An omni wheel of 26.5 mm radius rides on eight of these soft treads, and a year's robots take 12,000. Each tread is fixed for good on a brass sleeve, 3 mm outside and 12.8 mm long, which turns on a pin. Take the sleeve's middle as datum: the wheel's axle is 21.5 mm away, at right angles to the sleeve. The pocket round it is 13.2 mm long, and its walls are 5.6 mm from the sleeve's axis toward the axle and 5.7 mm to either side. The tread must grip smooth indoor floors, roll as part of the wheel's circle, and turn freely when the wheel is dragged sideways. It carries 3 N in use and 42.5 N when somebody leans on the robot.

Grip and free turning pull in opposite directions: the outside should be soft, the ends should not rub. So the tread is TPE, moulded over the brass sleeve, which is primed first because TPE doesn't bond to bare metal. It stops 0.25 mm short of the sleeve at each end. Only brass then touches the pocket.

The wheel's radius less the distance to the axle gives 5 mm of radius at the middle, a 10 mm diameter. Along its length the profile is an arc of 26.5 mm radius, so the contact point stays on the wheel's circle while the wheel rolls over a tread. Each tread spans only about 27° of its 45° share of the circle. Midway between two treads the wheel rests on the ends of both, and its axle is about 0.4 mm lower. At the ends the barrel is down to about 4.3 mm radius, with 0.7 mm rounding where the wheel passes from one tread to the next.

A barrel is widest at its middle. The mould parts there and opens along the axis, with no undercut, and the 3 mm hole is formed by the sleeve itself. The TPE is 3.5 mm thick at the middle.

The model, in FreeCAD:

```python
"""Roller."""

import math

import FreeCAD as App
import Part
from FreeCAD import Vector

WHEEL_R = 26.5  # over the rollers
ROLLER_D, ROLLER_L, ROLLER_EDGE = 10, 12.3, 0.7
ROLLER_R = WHEEL_R - ROLLER_D / 2  # circle of the roller axes
SLEEVE_D = 3


def roller_barrel():
    """The tread follows the wheel's circle."""
    # centre of the edge rounding, tangent to the tread and the end face
    edge_z = ROLLER_L / 2 - ROLLER_EDGE
    angle = math.asin(edge_z / (WHEEL_R - ROLLER_EDGE))
    edge_x = (WHEEL_R - ROLLER_EDGE) * math.cos(angle) - ROLLER_R
    tread_x = WHEEL_R * math.cos(angle) - ROLLER_R
    tread_z = WHEEL_R * math.sin(angle)
    middle = (angle + math.pi / 2) / 2
    round_x = edge_x + ROLLER_EDGE * math.cos(middle)
    round_z = edge_z + ROLLER_EDGE * math.sin(middle)

    top = Vector(0, 0, ROLLER_L / 2)
    top_edge = Vector(edge_x, 0, ROLLER_L / 2)
    top_tread = Vector(tread_x, 0, tread_z)
    bottom_tread = Vector(tread_x, 0, -tread_z)
    bottom_edge = Vector(edge_x, 0, -ROLLER_L / 2)
    bottom = Vector(0, 0, -ROLLER_L / 2)

    section = Part.Wire([
        Part.LineSegment(top, top_edge).toShape(),
        Part.Arc(top_edge, Vector(round_x, 0, round_z), top_tread).toShape(),
        Part.Arc(top_tread, Vector(ROLLER_D / 2, 0, 0), bottom_tread).toShape(),
        Part.Arc(bottom_tread, Vector(round_x, 0, -round_z), bottom_edge).toShape(),
        Part.LineSegment(bottom_edge, bottom).toShape(),
        Part.LineSegment(bottom, top).toShape(),
    ])
    return Part.Face(section).revolve(Vector(0, 0, 0), Vector(0, 0, 1), 360)


sleeve_hole = Part.makeCylinder(SLEEVE_D / 2, ROLLER_L + 2, Vector(0, 0, -ROLLER_L / 2 - 1))
roller = roller_barrel().cut(sleeve_hole)

result = roller
Part.show(result)
```
